This part carries the thrust of an electric cylinder from its piston out to the joint at its end. It slides through a plain bush and a wiper, which ask for 60 f7 (59.94 to 59.97 mm), hard and smooth.

- Datum: the floor of the piston's threaded socket, M60 × 2, 30 mm deep.
- The end fitting's shoulder rests on this part's far end, 636 mm from the datum. The fitting screws into it and reaches 44 mm inside.
- A 25 mm ball screw turns inside. A plastic guide on its tip runs in the bore, so at least 45 mm must stay open.
- 13.5 kN, push and pull; up to 417 mm/s.
- Indoor air, a little dust, thin grease.
- 240 a year.

A tube is the natural form, since the screw needs the inside. I take drawn C45 tube, 60.3 × 5 mm, and cut it to 636 mm. Its outside is just large enough to clean up. Centreless grinding brings it to 59.915 mm, and 20 µm of hard chrome makes 59.955 mm, inside 60 f7. Then it is polished.

The drawn bore of 50.3 mm stays as it is and serves the screw's guide. It is also close to the core size of M52 × 2, so the end fitting's thread is cut 28 mm deep straight into it, with no boring first.

The piston end has M60 × 2 outside over 33 mm, a little more than the socket's depth. Its root leaves the thinnest section, about 610 mm², where 13.5 kN gives 22 MPa. A 0.3 mm chamfer breaks the outer edges.

The model, in CadQuery:

```python
"""Rod. Drawn as ground, before its chrome."""

import cadquery as cq

TRAVEL, OVERRUN = 500, 20  # from buffer to buffer, and from each end of the working stroke to its buffer
STROKE = TRAVEL - 2 * OVERRUN
BLOCK_TOP = 242
CAP_NOSE_Z = 1074
LOW_BUFFER, TOP_BUFFER = (28, 48, 40), (62, 76, 40)  # inside, outside, height; 90 Shore A, they stop a leg from top speed in 13 mm
NUT_FLANGE_T = 12
PISTON_Z = BLOCK_TOP + LOW_BUFFER[2] + OVERRUN + NUT_FLANGE_T
PISTON_L = CAP_NOSE_Z - TOP_BUFFER[2] - OVERRUN - STROKE - PISTON_Z
ROD_SOCKET = 30
ROD_D = 60
ROD_TOP = 1160
ROD_TUBE, ROD_WALL = 60.3, 5  # drawn tube that still cleans up at 0.25 under size
ROD_PLAY, CHROME = 0.045, 0.02  # over its chrome the rod is 60 f7, 59.94 to 59.97, as the bush asks
ROD_BORE, ROD_GROUND = ROD_TUBE - 2 * ROD_WALL, ROD_D - ROD_PLAY - 2 * CHROME
ROD_Z = PISTON_Z + PISTON_L - ROD_SOCKET
PLUG_THREAD = 52

ROD_L = ROD_TOP - ROD_Z
ROD_TAP = 28

rod = (
    cq.Workplane("XY")
    .circle(ROD_GROUND / 2)
    .extrude(ROD_L)
    .edges("%CIRCLE")
    .chamfer(0.3)
    .faces(">Z")
    .workplane()
    .hole(ROD_BORE)
    .faces(">Z")
    .workplane()
    .hole(PLUG_THREAD, ROD_TAP)
)

result = rod
```
